Droplets from the arc in a vacuum switch can pierce the thin bellows that seals its moving stem, so the bellows needs a guard that travels with the stem. The guard is brazed on the stem's 38 mm head, round a 29.3 mm shoulder. Taking that seat as zero, the bellows stands on the guard's floor, 38.5 mm outside, and the end cap above it lies at 34.6 mm. Round the guard is a fixed shield with a 49.8 mm bore, whose rim is at 12.8 mm. The stem can rise 5 mm, and sinks 3 as the contacts wear. A 40 kV impulse may stand between guard and fixed shield, and 1,250 A of alternating current flows in the stem. Plan for 20,000 a year.

A cup does this with one joint. It is 304L, which is non-magnetic and so is hardly heated by the stem's field, drawn in two steps from 0.6 mm sheet, pierced and trimmed. Tumbling takes off burrs that would raise the field.

The outside diameter of 42 mm sits between two needs. Inside, it leaves 1.15 mm beside the bellows; outside, 3.9 mm to the fixed shield.

The height is 22 mm. That puts the rim 9.2 mm beyond the fixed shield's rim, and still 6.2 when the contacts are worn, so its cut edge stays out of the narrow gap. With the stem fully raised, 7.6 mm remains to the cap. The top of the bellows stays uncovered, but it is the part furthest from the arc. A 29.5 mm hole centres the cup on the shoulder.

The model, in build123d:

```python
"""Bellows shield."""

from build123d import *

BRAZE_PLAY = 0.2  # on the diameter of a brazed seat
BELLOWS_BORE = 29.5
THIN_T, THIN_R = 0.6, 1.8  # sheet and outside corner radius of the shields
HOOD_D, HOOD_H = 42, 22  # bellows shield; its rim stays beyond the main shield's, in a weak field
SHOULDER_D = BELLOWS_BORE - BRAZE_PLAY  # of the moving stem and the cap's neck, which centre the bellows
UP = (Align.CENTER, Align.CENTER, Align.MIN)
d = HOOD_D
height = HOOD_H
t = THIN_T
radius = THIN_R
hole = SHOULDER_D + BRAZE_PLAY

with BuildPart() as part:
    Cylinder(d / 2, height, align=UP)
    fillet(part.faces().sort_by(Axis.Z)[0].edges(), radius)
    offset(amount=-t, openings=part.faces().sort_by(Axis.Z)[-1])
    Hole(hole / 2)

result = part.part
```
